- Carries a robot's tilting hand on one side only, and houses the motor that tilts it.
- Datum: tilt axis and the arm's centreline; x runs back along the arm, y along the tilt axis.
- Forearm: face at x = 400, 150 mm register 7 mm deep, twelve M10 on a 192 mm circle in four groups of three, 22° apart, centred on the y and z axes, 8 mm pin at radius 99, 11° from -z towards +y.
- Tilt reducer: seats at y = 112 with a 150 mm pilot, 20 mm long; twelve M8 on a 166 mm circle.
- Motor: 100 mm square, 206 mm long, axis parallel to y at x = 215, on a plate at y = 142. A 20 mm wide toothed belt joins it to the reducer's 20 mm input shaft, which needs a bearing and a grease seal.
- The hand tilts 130° each way and needs end stops. For these it has a lug on either side, from y = -9 to 9, 146 to 159 mm from the tilt axis and 71 mm from the hand's centreline.
- Torque: 600 N m, 1,500 peak. IP65.
- Low weight matters. 150 a year.

One casting takes the place of a gearbox cheek, a motor box and a neck, which keeps joints to seal few. A356-T6 keeps it light, and sand casting suits 150 a year with this much coring.

The cheek holds the reducer's register and, behind it, the belt room, whose rim at y = 176 takes a flat cover. In the room's floor a 48 mm boss takes the input shaft's seal and double-row bearing, so the belt's pull stays off the reducer. Four milled pads carry the motor plate, and a 110 mm opening lets the motor in from the belt side.

The motor's box has walls of 10 to 14 mm and a window for reaching the plugs. Its two slanted front walls stop the hand, and stay flat: with stop faces sunk 1.8 mm from y = -2 to 42, a lug would strike the wall beside them on only 7 of its 18 mm. A lug's face comes parallel to the flat 10 mm wall at 130.2°, 74.5 - 71 = 3.5 mm off it, and its outer edge, 159 mm out, closes that gap in another 1.3°. So it strikes across all 18 mm at 131°.

The rear flange is 24 mm thick. Its back is milled in four lands under the M10 heads. A head alone would press the aluminium with 50 kN / 106 mm² = 470 MPa, so each screw gets a hardened 20 mm washer, which halves that.

The model, in build123d:

```python
"""Wrist body."""

import math
from functools import cache
from typing import NamedTuple
from build123d import *

ADD = Mode.ADD
CUT = Mode.SUBTRACT
FOREARM_LENGTH = 1580
STOCK = 3  # on the machined faces of castings
PITCH = {3: 0.5, 4: 0.7, 5: 0.8, 6: 1, 8: 1.25, 10: 1.5, 12: 1.75, 16: 2}
TAP_DRILL = {3: 2.5, 4: 3.3, 5: 4.2, 6: 5, 8: 6.8, 10: 8.5, 12: 10.2, 16: 14}
CLEARANCE = {3: 3.4, 4: 4.5, 5: 5.5, 6: 6.6, 8: 9, 10: 11, 12: 13.5, 16: 17.5}


def polar(r, angle):
    return r * math.cos(math.radians(angle)), r * math.sin(math.radians(angle))


def circle_of(r, count, start=0):
    return tuple(polar(r, start + k * 360 / count) for k in range(count))


def groups_of(r, count, spread, start=0):
    return tuple(polar(r, start + k * 360 / count + a) for k in range(count) for a in spread)


def spigot(bore):
    """The diameter that slides into a register."""
    return bore - (0.04 if bore < 125 else 0.1)


def box_corners(x0, x1, y0, y1, r=0):
    return [(x, y, r) for x, y in ((x0, y0), (x1, y0), (x1, y1), (x0, y1))]


def frame(origin, out, x=None):
    """A place whose z points along out."""
    return Plane(origin, x_dir=x or ((0, 1, 0) if abs(out[0]) > 0.9 else (1, 0, 0)), z_dir=out).location


def spots(place, points, z=0, flip=False):
    """Places of holes or screws, z pointing out of the metal."""
    return [place * Pos(x, y, z) * Rot(180 * flip, 0, 0) for x, y in points]


def outline(plane, points):
    """A polygon; a third number rounds its corner."""
    with BuildSketch(plane) as sketch:
        Polygon(*[p[:2] for p in points], align=None)
        for p in points:
            if len(p) > 2 and p[2]:
                fillet(sketch.vertices().sort_by_distance((p[0], p[1], 0))[0], p[2])
    return sketch.sketch


def hull(plane, a, ra, b, rb):
    """Two circles and the tangents between them."""
    way = math.degrees(math.atan2(b[1] - a[1], b[0] - a[0]))
    turn = math.degrees(math.acos((ra - rb) / math.dist(a, b)))
    on = lambda c, r, angle: Vector(*c) + Vector(*polar(r, way + angle))
    with BuildSketch(plane) as sketch:
        with BuildLine():
            ThreePointArc(on(a, ra, turn), on(a, ra, 180), on(a, ra, -turn))
            Line(on(a, ra, -turn), on(b, rb, -turn))
            ThreePointArc(on(b, rb, -turn), on(b, rb, 0), on(b, rb, turn))
            Line(on(b, rb, turn), on(a, ra, turn))
        make_face()
    return sketch.sketch


def at_y(y):
    return Plane.XZ.offset(-y)


def prism(place, points, z0, z1, mode=ADD):
    plane = Plane(place).offset(z0)
    extrude(outline(plane, points), z1 - z0, dir=plane.z_dir, mode=mode)


def along_x(points, x0, x1, mode=ADD):
    prism(Plane.YZ.location, points, x0, x1, mode)


def along_y(points, y0, y1, mode=ADD):
    prism(Plane.XZ.location, points, -y1, -y0, mode)


def along_z(points, z0, z1, mode=ADD):
    prism(Pos(), points, z0, z1, mode)


def spin(profile, place=Pos(), mode=ADD):
    """Revolves (radius, height) about the z of a place."""
    revolve(outline(Plane(place * Rot(90, 0, 0)), profile), Axis(place), mode=mode)


def rod(d, z0, z1, place=Pos(), mode=ADD):
    with Locations(*[p * Pos(0, 0, (z0 + z1) / 2) for p in (place if isinstance(place, list) else [place])]):
        Cylinder(d / 2, abs(z1 - z0), mode=mode)


def about_x(y=0, z=0):
    return frame((0, y, z), (1, 0, 0))


def about_y(x=0, z=0):
    return frame((x, 0, z), (0, 1, 0))


def pad(place, length, width, height):
    """A round-ended cast boss under a place, with draft."""
    a, b = ((width - length) / 2, 0), ((length - width) / 2, 0)
    levels = ((0, -2), (-2, 0), (-height, 0.08 * height))
    loft([hull(Plane(place).offset(z), a, width / 2 + grow, b, width / 2 + grow) for z, grow in levels], ruled=True)


class Seat(NamedTuple):
    """A machined face or bore: all within d is cut away from the floor (the place) up to height; inside hollow there is nothing to cut."""
    place: Location
    d: float
    height: float
    hollow: float = 0
    lead: float = 0  # chamfer at the mouth of a fit
    stud: float = 0  # diameter of a spigot that is left standing


class Holes(NamedTuple):
    """Like holes, drilled d to depth; tapped to thread_depth, or reamed."""
    places: list
    d: float
    depth: float
    thread: float = 0
    thread_depth: float = 0
    pitch: float = 0
    reamed: bool = False


def tapped(places, size, depth):
    return Holes(places, TAP_DRILL[size], depth + 3 * PITCH[size], size, depth, PITCH[size])


def passing(places, size, depth):
    return Holes(places, CLEARANCE[size], depth + 1)


def reamed(places, d, depth):
    return Holes(places, d, depth, reamed=True)


def plugged(places, depth, thread_depth=10):
    """Holes for grease plugs, M10 x 1."""
    return Holes(places, 9, depth, 10, thread_depth, 1)


def zero_hole(place):
    """One of a pair across a joint: the two pins of the mastering gauge enter only at the axis's mastering angle"""
    return reamed([place], 6, 8)


def cutter_shape(cut):
    """The room that one seat or hole leaves, about z."""
    if isinstance(cut, Seat):
        r, top = cut.d / 2, cut.height
        wall = [(r, top - cut.lead), (r + cut.lead, top)] if cut.lead else [(r, top)]
        profile = [(cut.stud / 2, 0), (r, 0), *wall, (cut.stud / 2, top)]
    else:
        r, mouth = cut.d / 2, (cut.thread or cut.d) / 2
        step = [(r, -cut.thread_depth), (mouth, -cut.thread_depth)] if cut.thread else []
        profile = [(0, -cut.depth - 0.6 * r), (r, -cut.depth), *step, (mouth, 1), (0, 1)]
    with BuildPart() as room:
        spin(profile)
    return room.part


def machine(cuts):
    """Cuts seats and holes from the piece that is being built."""
    seats = [cutter_shape(cut).moved(cut.place) for cut in cuts if isinstance(cut, Seat)]
    holes = [room.moved(p) for cut in cuts if isinstance(cut, Holes) for room in [cutter_shape(cut)] for p in cut.places]
    for rooms in filter(None, (seats, holes)):
        add(rooms, mode=CUT)


class Reducer(NamedTuple):
    """The case's mounting face lies at z = 0, its pilot behind it, and the carrier's face at z = face."""
    name: str
    ratio: float
    flange: float
    flange_length: float
    pilot: float
    pilot_length: float
    nose: float
    nose_length: float
    face: float
    bearing: tuple  # bore, outside and width of the two main bearings
    sun: float
    crank_circle: float
    case_bolts: tuple
    case_screw: int
    case_sink: float  # depth of the heads' counterbores; None where the flange is tapped
    carrier_bolts: tuple
    carrier_screw: int
    carrier_sink: float  # depth of the heads' counterbores where the screws pass through from behind; None where it is tapped
    spurs_at: float
    kg: float


R5 = Reducer("cycloidal reducer size 60, 102.17:1", 102.17, 182, 24, 150, 20, 182, 24, 40, (120, 140, 10), 20, 64, circle_of(83, 12, 15), 8, 9,
             circle_of(46, 12), 8, None, -19, 8.9)
J5_CASE = frame((0, 112, 0), (0, -1, 0))  # its sunk screw heads face the hand, because the belt room's rim stands behind them
BELT_SPAN, BELT_FLOOR = 215, 142
J5_MOTOR = frame((BELT_SPAN, BELT_FLOOR, 0), (0, 1, 0))


def case_seat(place, reducer):
    """The bore that takes a reducer's pilot."""
    return Seat(place * Pos(0, 0, -reducer.pilot_length - 2), reducer.pilot, reducer.pilot_length + 2, reducer.pilot - 8 * STOCK, 1)


TUBE_END = -1180
WRIST_FLANGE_R = 110
WRIST_SPIGOT = 150
TUBE_FACE = frame((TUBE_END, 0, 0), (-1, 0, 0))
DOWEL_ANGLE, DOWEL_DEPTH = 79, 16  # the spigot centres the wrist, and a diamond pin clocks it
WRIST_BOLTS, WRIST_DOWEL = groups_of(96, 4, (-22, 0, 22)), polar(99, DOWEL_ANGLE)
WRIST_REAR, WRIST_FLANGE, WRIST_SIDE, WRIST_WALL = FOREARM_LENGTH + TUBE_END, 24, -85, 10
CHEEK_R, CHEEK_END, CHEEK_END_R, CHEEK_IN, CHEEK_OUT = 91, 232, 75, 100, 176
WRIST_BOX = [(138, -48, 6), (165, -80, 6), (277, -80, 8), (304, -48, 8), (304, 48, 8), (277, 80, 8), (165, 80, 6), (138, 48, 6)]
WRIST_FACE = Pos(FOREARM_LENGTH, 0, 0) * TUBE_FACE
WRIST_PLATE = frame((258, WRIST_SIDE, 0), (0, -1, 0))
WRIST_WINDOW = box_corners(-18, 19, -46, 46, 10)
WRIST_PLATE_BOLTS = [(x, y) for x in (-24, 24) for y in (-54, 54)] + [(24, -20), (24, 20)]
BELT_COVER = frame((0, CHEEK_OUT, 0), (0, 1, 0))
COVER_TAPER = math.degrees(math.asin((CHEEK_R - CHEEK_END_R) / CHEEK_END))
BELT_COVER_BOLTS = ([polar(CHEEK_R - 5, a) for a in (90 - COVER_TAPER, 150, 210, 270 + COVER_TAPER)]
                    + [(x, way * ((CHEEK_R - 5) / math.cos(math.radians(COVER_TAPER)) - x * math.tan(math.radians(COVER_TAPER)))) for x in (100, 195)
                       for way in (1, -1)]
                    + [(CHEEK_END + x, y) for x, y in (polar(CHEEK_END_R - 5, 42), polar(CHEEK_END_R - 5, -42))])
MOTOR_PLATE_BOLTS, MOTOR_PAD_D = [(x, y) for x in (-62, 62) for y in (-16, 16)], 22  # the plate stands on four milled pads
J5_BEARING, J5_BEARING_AT, J5_FLOOR = (20, 37, 13), 141, 134  # two rows of balls bear the belt's overhung pull
J5_BOSS = 48
J5_BOSS_TOP = 157
LAND_WIDTH, LAND_LENGTH, LAND_HEIGHT = 12, 94, 35  # the flange's back is milled under each three screws
WRIST_LANDS = [Rot(angle, 0, 0) * Pos(WRIST_REAR - WRIST_FLANGE - LAND_WIDTH / 2, 0, 78) for angle in range(0, 360, 90)]
J5_ZERO = [Pos(40, 125, CHEEK_R - 2.5), Pos(-20, 60, 70)]  # in wrist body and tilting housing
CHEEK_PLUG = frame((0, 132, CHEEK_R - 1), (0, 0, 1))  # grease into J5
NECK_PAD = frame((322, 0, -81), (0, 0, -1), (0, 1, 0))


def wrist_room(wall=WRIST_WALL):
    with BuildPart() as room:
        along_y([(138 + wall, -44), (170, wall - 80), (272, wall - 80), (304 - wall, -44), (304 - wall, 44), (272, 80 - wall), (170, 80 - wall),
                 (138 + wall, 44)], WRIST_SIDE + wall + 4, 76)
        rod(140 - 2 * wall, 280, WRIST_REAR + 20, about_x())
    return room.part


@cache
def wrist_casting():
    with BuildPart() as wrist:
        along_y(WRIST_BOX, WRIST_SIDE, CHEEK_IN + 4)  # its slanted front walls stop the hand's lugs
        fillet(wrist.faces().sort_by(Axis.Y)[0].edges(), 4)
        extrude(hull(at_y(CHEEK_IN), (0, 0), CHEEK_R, (CHEEK_END, 0), CHEEK_END_R), CHEEK_OUT + STOCK - CHEEK_IN, dir=(0, 1, 0))
        # rim and ribs on the cheek's inner side
        with BuildPart():
            extrude(hull(at_y(88), (0, 0), CHEEK_R - 5, (180, 0), CHEEK_END_R + 1), CHEEK_IN - 86, dir=(0, 1, 0))
            for way in (1, -1):
                along_y([(84, way * 8), (150, way * 8), (150, way * 58), (55, way * 66), (74, way * 42, 60)], 80, CHEEK_IN - 2, CUT)
        along_z([(87, 90), (142, 58), (142, 100), (87, 100)], -7, 7)
        for way in (1, -1):
            along_z([(70, 90), (150, 76), (175, 76), (175, 100), (70, 100)], *sorted((way * 64, way * 76)))
        # neck and flange
        along_x(box_corners(-76, 76, -76, 76, 34), 284, WRIST_REAR - WRIST_FLANGE + 1)
        spin([(0, WRIST_REAR - WRIST_FLANGE - 2), (WRIST_FLANGE_R, WRIST_REAR - WRIST_FLANGE - 2, 2), (WRIST_FLANGE_R, WRIST_REAR + STOCK),
              (WRIST_SPIGOT / 2 + STOCK, WRIST_REAR + STOCK), (WRIST_SPIGOT / 2 + STOCK, WRIST_REAR + 6), (0, WRIST_REAR + 6)], about_x())
        for angle in range(45, 360, 90):
            prism(Rot(angle, 0, 0) * Plane.XZ.location, [(335, 88), (WRIST_REAR - WRIST_FLANGE + 1, 108), (WRIST_REAR - WRIST_FLANGE + 1, 80), (335, 80)],
                  -16, 16)
        along_y([(378, 100), (378, 128, 3), (WRIST_REAR, 128), (WRIST_REAR, 100)], -14, 14)
        pad(NECK_PAD, 42, 16, 8)
        # rooms
        add(wrist_room(), mode=CUT)
        prism(WRIST_PLATE, WRIST_WINDOW, -18, 1, CUT)
        extrude(hull(at_y(BELT_FLOOR - 2), (0, 0), CHEEK_R - WRIST_WALL, (CHEEK_END, 0), CHEEK_END_R - WRIST_WALL), 60, dir=(0, 1, 0), mode=CUT)
        rod(MOTOR_PAD_D - 3, -3, STOCK - 1, spots(J5_MOTOR, MOTOR_PLATE_BOLTS))
        along_y(box_corners(BELT_SPAN - 55, BELT_SPAN + 55, -55, 55, 8), 70, BELT_FLOOR + 10, CUT)
        rod(J5_BOSS + 2 * STOCK, BELT_FLOOR - 3, J5_BOSS_TOP + 2, about_y())
        along_y(box_corners(-100, 55, -100, 100), 70, J5_CASE.position.Y - STOCK, CUT)  # the reducer's case forms the cheek's round end
        spin([(0, 70), (R5.flange / 2 - 1, 70), (R5.flange / 2 - 1, 112 - STOCK), (R5.pilot / 2 - STOCK, 112 - STOCK), (R5.pilot / 2 - STOCK, J5_FLOOR - STOCK),
              (16, J5_FLOOR - STOCK), (16, 165), (0, 165)], about_y(), CUT)
    return wrist.part


WRIST_CUTS = [
    Seat(J5_CASE, R5.flange + 2, 26, R5.pilot - 8),
    case_seat(J5_CASE, R5)._replace(hollow=28),
    Seat(frame((0, J5_BEARING_AT + J5_BEARING[2], 0), (0, -1, 0)), J5_BEARING[1] + 0.02, J5_BEARING_AT + J5_BEARING[2] - J5_FLOOR, 28, 0.5),
    tapped(spots(J5_CASE, R5.case_bolts), R5.case_screw, 17),
    Seat(BELT_COVER * Pos(CHEEK_END / 2 - 8, 0, 0), 420, STOCK),
    tapped(spots(BELT_COVER, BELT_COVER_BOLTS), 4, 10),
    tapped(spots(J5_MOTOR, MOTOR_PLATE_BOLTS), 6, 14),
    Seat(WRIST_FACE * Rot(180, 0, 0), 2 * WRIST_FLANGE_R + 4, STOCK + 3, stud=spigot(WRIST_SPIGOT)),
    passing(spots(WRIST_FACE, WRIST_BOLTS, 0, True), 10, WRIST_FLANGE),
    reamed(spots(WRIST_FACE, [WRIST_DOWEL], 0, True), 8, DOWEL_DEPTH),
    Holes(spots(WRIST_FACE, [WRIST_DOWEL], 0, True), 6, WRIST_FLANGE + 2),  # it vents the pin's hole, and its step keeps the pin in
    zero_hole(J5_ZERO[0]),
    tapped(spots(WRIST_PLATE, WRIST_PLATE_BOLTS), 4, 8.5),
    tapped(spots(NECK_PAD, [(-13, 0), (13, 0)]), 4, 8),
    tapped([frame((378, 0, 118), (-1, 0, 0))], 8, 12),
    plugged([CHEEK_PLUG * Pos(0, 0, 1)], 23, 11),
]
BELT_SEATS = [Seat(about_y() * Pos(0, 0, J5_BOSS_TOP), J5_BOSS + 10, 2, 28), Seat(about_y() * Pos(0, 0, BELT_FLOOR), J5_BOSS + 42, J5_BOSS_TOP - BELT_FLOOR, stud=J5_BOSS),
              *[Seat(place, MOTOR_PAD_D, STOCK) for place in spots(J5_MOTOR, MOTOR_PLATE_BOLTS)]]

with BuildPart() as wrist:
    add(wrist_casting())
    for place in WRIST_LANDS:
        extrude(hull(Plane(place), (0, -LAND_LENGTH / 2), LAND_WIDTH / 2, (0, LAND_LENGTH / 2), LAND_WIDTH / 2), LAND_HEIGHT, dir=Plane(place).z_dir, mode=CUT)
    machine(WRIST_CUTS + BELT_SEATS)

result = wrist.part
```
